This arm carries one rotor of a camera drone. Measure everything from the hub's middle, along the arm.

Two clamps, each 6 mm long with a 16.1 mm bore, hold it at 29.5 and 66 mm. A vertical 2 mm spring pin at 29.5 mm fixes its reach and roll. At the far end the motor's mount grips it from 294 mm outward; the seat ends at 319 mm, and an M2.5 bolt crosses it vertically at 304.5 mm.

The rotor's axis is at 345 mm. It lifts with up to 16 N and twists with 0.46 N m about the vertical. Three insulated leads, a bundle of 4.4 mm, run inside from end to end, past pin and bolt.

Spray and salt water get in. 300 a year, and cost matters more than the last ten grams.

The clamps fix the outside at 16 mm, so the wall and the material are mine to choose. The worst section is at the outer clamp's face, 276 mm from the rotor: 16 N x 276 mm = 4.4 N m. With a 1 mm wall the section modulus is 166 mm³, which gives 27 MPa and about 1.4 mm of rise at the rotor. That is far inside what 6061-T6 carries. Carbon would save about 15 g an arm and cost more, so it loses here.

The tube runs from 26 mm, just inside the inner clamp, to 319 mm, and weighs 37 g. The 14 mm bore leaves almost 6 mm on each side of pin and bolt, enough for the leads. Both ends of the bore are broken by 0.3 mm so that they don't cut the insulation.

It is sawn from stock tube and cross-drilled in a jig, 2 mm for the pin and 2.6 mm for the bolt. The drill leaves burrs inside the bore, just where the leads are drawn past, so these are scraped off before the tube is anodised.

The part in CadQuery (millimetres):

```python
"""Fixed arm tube."""

import cadquery as cq

CLAMP_XS = (29.5, 66)
ARM_PIN_D = 2
ROTOR_R = 345
TUBE_D, TUBE_WALL, TUBE_BURR, FIXED_TUBE_FROM, TUBE_TO = 16, 1, 0.3, 26, 319
MOUNT_BOLT_X = -40.5
MOUNT_BOLT_HOLE = 2.6  # 0.1 over the bolt; the motor's mount is set level before the bolt is drawn tight
FIXED_TUBE_HOLES = [(CLAMP_XS[0], ARM_PIN_D), (ROTOR_R + MOUNT_BOLT_X, MOUNT_BOLT_HOLE)]
start = FIXED_TUBE_FROM
holes = FIXED_TUBE_HOLES

tube = (
    cq.Workplane("YZ")
    .workplane(offset=start)
    .circle(TUBE_D / 2)
    .circle(TUBE_D / 2 - TUBE_WALL)
    .extrude(TUBE_TO - start)
    .edges("%CIRCLE")
    .edges(cq.selectors.RadiusNthSelector(0))
    .chamfer(TUBE_BURR)  # spares the leads
)
for x, d in holes:
    tube = tube.cut(cq.Workplane("XY").center(x, 0).circle(d / 2).extrude(TUBE_D, both=True))

result = tube
```
